- Hangs a vertical two-knob drive from the moving plate of a microscope stage.
- Datum: the drive's axis, at the ceiling of the plate's pocket; y rearward, z up.
- Pocket: 17 mm wide, from y -19 to 23, corner radius 4 mm, open below. Its ceiling has M3 tapped holes at y -13 and 18, and on the axis a recess, 12 mm across and 4 mm deep, for the thrust washer and the pinion.
- Drive support, on the axis: a hexagon, 12 mm across flats, faces upward. Above it stands an M8 x 0.75 spigot, 5 mm long, whose end must come level with the ceiling. A 10 mm thrust washer lies across that end.
- The drive's pinion enters a rack with slanted teeth, so the whole drive shifts 0.8 mm in x while it is lifted in. Gear mesh is then set by moving it up to 0.2 mm in y.
- A knock of 20 N, 109 mm below the hexagon's face, gives 2,180 N mm.
- Wiped with 70% ethanol. Yearly need: 800.

A 5 mm thick block brings the support's end level with the ceiling when the hexagon seats against its underside. The thrust washer then lies flat across both.

It is milled from 6061-T6 bar and anodised. The M8 x 0.75 thread and the hexagon's seat are cut in one set-up: any tilt between them would show as a slanting drive more than 100 mm long.

The outline is 15 x 40 mm with 3 mm corners, wide enough to back the whole hexagon. That leaves 1 mm to the pocket on every side, more than the 0.8 mm by which the drive shifts on its way in. The two screw holes are 3.4 mm for M3, and this gives the 0.2 mm of play for setting the mesh.

A sideways knock tries to tip the block over its long edge, 7.5 mm from the screws: 20 x (109 + 5) / 7.5 = 304 N, shared by two M3 screws.

The part in FreeCAD (millimetres):

```python
"""Drive block. Origin on the drive's axis at the block's underside, 5 mm below the pocket's ceiling; y rearward, z up."""

import FreeCAD as App
import Part
from FreeCAD import Vector

M3_CLEAR = 3.4
BLOCK_W = 15
BLOCK_H = 5
BLOCK_ENDS = (-18, 22)
BLOCK_R = 3
BLOCK_SCREWS = (-13, 18)
SUPPORT_THREAD = 8


def hole(diameter, y):
    return Part.makeCylinder(diameter / 2, 2 * BLOCK_H, Vector(0, y, -BLOCK_H / 2))


block = Part.makeBox(BLOCK_W, BLOCK_ENDS[1] - BLOCK_ENDS[0], BLOCK_H, Vector(-BLOCK_W / 2, BLOCK_ENDS[0], 0))
corners = [e for e in block.Edges if e.BoundBox.ZLength > BLOCK_H / 2]
block = block.makeFillet(BLOCK_R, corners)
block = block.cut(hole(SUPPORT_THREAD, 0))
for y in BLOCK_SCREWS:
    block = block.cut(hole(M3_CLEAR, y))

result = block
Part.show(result)
```
